- What it does: carries the foot of a motor pylon inside a drone's wing, between two ribs.
- Datum: midway between the ribs; mm.
- The ribs are 3 thick plywood, 16.5 apart face to face, and may be slotted for up to 76 along the chord.
- The pylon's foot, 16 wide and 75 long, stands on top. Two M4 screws, 55 apart along the chord and centred on the foot, come up from below with 9 mm washers.
- Loads: 25 N of thrust, 63 above the seat; and 0.25 kg of motor and propeller, 182 behind its middle, at 4 g.
- Closed in for life; only the screw heads can be reached.
- 20 a year.

Thrust tips the pylon with 25 N x 63 mm = 1.6 N m. The overhung motor at 4 g gives 10 N x 182 mm = 1.8 N m the other way. Over screws 55 mm apart, either pulls about 30 N on one screw, which is little for plywood. What matters is a firm hold in both ribs.

So the seat is a 4 mm birch plywood strip that slides through slots in the ribs and is bonded there. It is 26 mm wide, which takes it right through both ribs and 1.75 mm beyond. The slots then carry the load, with glue to keep it tight.

Its 75 mm length supports the whole foot. Two 4.5 mm holes leave the M4 screws room to find their threads. The 1 mm corners help it into the slots, and the laser cuts everything in one pass.

The part in CadQuery (millimetres):

```python
"""Pylon seat. x is 0 midway between the ribs; y runs aft along the chord, from 255 ahead of the strip; z is 0 at its underside."""

import cadquery as cq

PLY = 4
M4_CLEAR = 4.5
TONGUE = (255, 330)
TONGUE_SCREWS = (265, 320)

result = (
    cq.Workplane("XY")
    .center(0, sum(TONGUE) / 2)
    .rect(26, TONGUE[1] - TONGUE[0])
    .extrude(PLY)
    .edges("|Z")
    .fillet(1)
    .faces(">Z")
    .workplane(origin=(0, 0, PLY))
    .pushPoints([(0, y) for y in TONGUE_SCREWS])
    .hole(M4_CLEAR)
)
```
